Please design the lid that closes a servo from below and houses its control board. Heights are from the servo's underside.

The body above is 65 x 30 with 2 mm corners. Its spigot, 63.28 x 28.28, ends at 3.3, and its shoulder is at 5.5, with a 0.7 mm seal cord between shoulder and lid. The board is 63 x 28 x 1, with its corners cut 3.7 from the screw axes and its underside at 2.3. Motor tabs reach down to 1.7. An insulating film, 0.25 thick, and a foam pad, 1.05 when squeezed, go beneath the board.

Four M2.5 screws on 23 x 58 clamp the whole case through this lid. Their heads are 5 across and 2.1 high and mustn't stand proud. Each has an O-ring, 2.5 x 0.6, under it. Expect dust, spray and a case near 80 °C. 1,500 a year.

The lid has to be shallow, stiff at the screws and tight, so I mill it from 6061-T6: the inside from above, then the underside and counterbores.

The floor is 1 thick, which leaves 1.3 under the board for film and foam. A ledge at 2 runs along its four sides, though not across the cut corners, 0.3 below the board, so the board can't be pushed far down if the foam gives. At the corners, faces at 3.3 carry the body's spigot, right where the screws pull.

The skirt is 0.8 thick and rises to 4.95. That leaves 0.55 for the 0.7 cord, a squeeze of a fifth.

Counterbores of 5.3 x 2.1 sink the heads flush and leave 1.2 of metal. Inside each, a recess of 4 x 0.45, over which 0.75 remains, squeezes the small O-ring by a quarter while the head still seats on metal. Cutting the tray's corners about 3.5 from the screw axes keeps 0.8 of wall round the counterbores.

CAD program (CadQuery, mm):

```python
"""Bottom cover. Tray for the board, with the screw heads sunk in it"""

import math
import cadquery as cq

BODY_L = 65
BODY_W = 30
CORNER_R = 2
EDGE = 0.4  # chamfer on the bottom edge
SKIRT = 0.8
SPIGOT_H = 2.2
SEAL_GAP = 0.55
FLOOR_Z, LEDGE_Z, JOINT_Z = 1, 2, 3.3  # bottom cover: floor, the ledge that backs the board, and the face that the middle case stands on
SCREW_X, SCREW_Y = 23, 58
SCREW_HOLE_D = 2.7
HEAD_BORE_D, HEAD_BORE_H = 5.3, 2.1
HEAD_GLAND_D = 4
HEAD_GLAND_H = 0.45
COVER_POST_WALL = 3.5
BOARD_PLAY, LEDGE_W = 0.2, 0.9
BOARD_L = BODY_L - 2 * (SKIRT + BOARD_PLAY)
BOARD_W = BODY_W - 2 * (SKIRT + BOARD_PLAY)


def body_block(z, height, inset=0.0):
    """The case seen from above, or a skirt or spigot that lies so far inside it."""
    return (
        cq.Workplane("XY", origin=(0, 0, z))
        .rect(BODY_W - 2 * inset, BODY_L - 2 * inset)
        .extrude(height)
        .edges("|Z")
        .fillet(CORNER_R)
    )


def cut_corners(width, length, post_wall):
    """A rectangle whose corners are cut off, post_wall short of the case screws."""
    x, y = width / 2, length / 2
    reach = round((SCREW_X + SCREW_Y) / 2 - post_wall * math.sqrt(2), 1)
    half = [(reach - y, -y), (x, x - reach), (x, reach - x), (reach - y, y)]
    return half + [(-u, -v) for u, v in half]


def octagon_block(corners, z, height, radius=CORNER_R):
    return (
        cq.Workplane("XY", origin=(0, 0, z))
        .polyline(corners)
        .close()
        .extrude(height)
        .edges("|Z")
        .fillet(radius)
    )


ledge_corners = cut_corners(BODY_W - 2 * SKIRT, BODY_L - 2 * SKIRT, COVER_POST_WALL)
floor_corners = cut_corners(BOARD_W - 2 * LEDGE_W, BOARD_L - 2 * LEDGE_W, COVER_POST_WALL)
screw_places = [(x * SCREW_X / 2, y * SCREW_Y / 2) for x, y in ((-1, -1), (1, -1), (1, 1), (-1, 1))]

rim_z = JOINT_Z + SPIGOT_H - SEAL_GAP
cover = (
    body_block(0, rim_z)
    .faces("<Z")
    .edges()
    .chamfer(EDGE)
    .cut(body_block(JOINT_Z, rim_z - JOINT_Z, SKIRT))
    .cut(octagon_block(ledge_corners, LEDGE_Z, rim_z - LEDGE_Z))
    .cut(octagon_block(floor_corners, FLOOR_Z, rim_z - FLOOR_Z))
)

for diameter, depth in (
    (SCREW_HOLE_D, JOINT_Z),
    (HEAD_BORE_D, HEAD_BORE_H),
    (HEAD_GLAND_D, HEAD_BORE_H + HEAD_GLAND_H),
):
    cover = cover.cut(cq.Workplane("XY").pushPoints(screw_places).circle(diameter / 2).extrude(depth))

result = cover
```
